One hundred times a year, a hand-held joystick controller needs a floor that closes its case and lets it cling to a flat steel shelf. The case's rim is 48 x 65 mm with 4 mm corner radii, and its pilot holes for 2.9 mm screws, with pan heads 2.4 mm high, lie 36 x 53 mm apart about the centre. Two round pot magnets, ferrite in a steel cup, 20 mm across, 6 mm thick and pulling 30 N each, sit on the long centre line 20 mm either side of the middle, and only they should touch the shelf. The joystick above them has Hall sensors, which their field must not disturb.

The floor is a flat plate with the rim's outline, 3.5 mm thick, printed in PA12 powder like a small case part should be at this number.

The magnets are bonded into round pockets in the underside, 20.3 mm across and 1.5 mm deep. The pockets centre them and leave 2 mm of plastic above. Each cup's open side faces down: there it grips the shelf, and its steel back keeps the field from the joystick's Hall sensors. The magnets then stand 4.5 mm proud, so the 2.4 mm screw heads clear the shelf by 2.1 mm and the magnets sit flat on the steel.

Bonding is enough: 30 N over the 314 mm² of a magnet's back is only 0.1 MPa.

Four 3.3 mm holes pass the screws, which cut their thread in the case. They lie near the corners, and each head stays about 6 mm away from the nearest pocket. Each pocket leaves 2.3 mm of plastic toward the end of the plate.

The part in OpenSCAD (millimetres):

```openscad
// Controller floor.

$fn = 96;

TAPPING_CLEAR = 3.3;
HAND = [48, 65, 28];
HAND_R = 4;
HAND_SCREWS = [36, 53];
MAGNET_D = 20;
MAGNET_SINK = 1.5;
MAGNET_Y = 20;
HAND_FLOOR = 3.5;

eps = 0.01;

module rounded_rectangle(x, y, r) {
    offset(r = r)
        square([x - 2 * r, y - 2 * r], center = true);
}

module controller_floor() {
    difference() {
        linear_extrude(height = HAND_FLOOR)
            rounded_rectangle(HAND[0], HAND[1], HAND_R);

        // Screw holes
        for (x = [-1, 1], y = [-1, 1])
            translate([x * HAND_SCREWS[0] / 2, y * HAND_SCREWS[1] / 2, -eps])
                cylinder(r = TAPPING_CLEAR / 2, h = HAND_FLOOR + 2 * eps);

        // Magnet pockets in the underside
        for (y = [-1, 1])
            translate([0, y * MAGNET_Y, -eps])
                cylinder(r = MAGNET_D / 2 + 0.15, h = MAGNET_SINK + eps);
    }
}

controller_floor();
```
